This is the round outer wall of a heated acid tank that hangs by its top flange; 60 are needed a year. Measured from its bottom edge, a 3 mm floor disc of 311.6 mm diameter sits inside at 0, and the flange rests on the wall at 277 mm, with a spigot of 311.6 mm reaching 5 mm down inside. A port tube of 76.1 mm outside diameter enters radially with its axis at 64 mm. The tank slides sideways through a 320 mm slot. The wall carries up to 350 N in tension, runs at about 65 °C, and may meet leaked sulphuric or nitric acid.

The slot and the two discs settle the diameters. An outside of 316 mm leaves 2 mm a side in the slot, and a 2 mm wall gives 312 mm inside, 0.2 mm a side over floor and spigot, close enough to weld without filling a gap.

Strength doesn't set the thickness: 350 N over π × 314 × 2 = 1,970 mm² is 0.2 MPa. Two millimetres rolls round and takes a TIG seam. I use 304, passivated after welding, because it meets acid only in a leak.

The blank is laser cut flat, with the port hole already in it, then rolled. The hole is 76.8 mm once rolled, 0.35 mm a side round the tube. The seam lies opposite the port, so that the two welds don't meet, and starts as a 0.2 mm gap that is welded and dressed flush.

CAD program (OpenSCAD, mm):

```openscad
// Jacket wall.

$fn = 360;

JACKET_D = 316;
JACKET_H = 277;
WALL = 2;
SEAM_GAP = 0.2;
JACKET_R = JACKET_D / 2;
JACKET_ARC = 360 - SEAM_GAP / JACKET_R * 180 / PI;
PORT_Z = 64;
PORT_HOLE = 76.8;

// A strip rolled about z: its inside radius, and the arc and its middle in degrees from +x.
module band(radius, thickness, height, arc, middle) {
    rotate([0, 0, middle - arc / 2])
        rotate_extrude(angle = arc)
            translate([radius, 0])
                square([thickness, height]);
}

difference() {
    band(JACKET_R - WALL, WALL, JACKET_H, JACKET_ARC, -90);  // seam at the back, welded and dressed flush
    translate([0, 0, PORT_Z])
        rotate([90, 0, 0])
            cylinder(h = JACKET_D, d = PORT_HOLE);
}
```
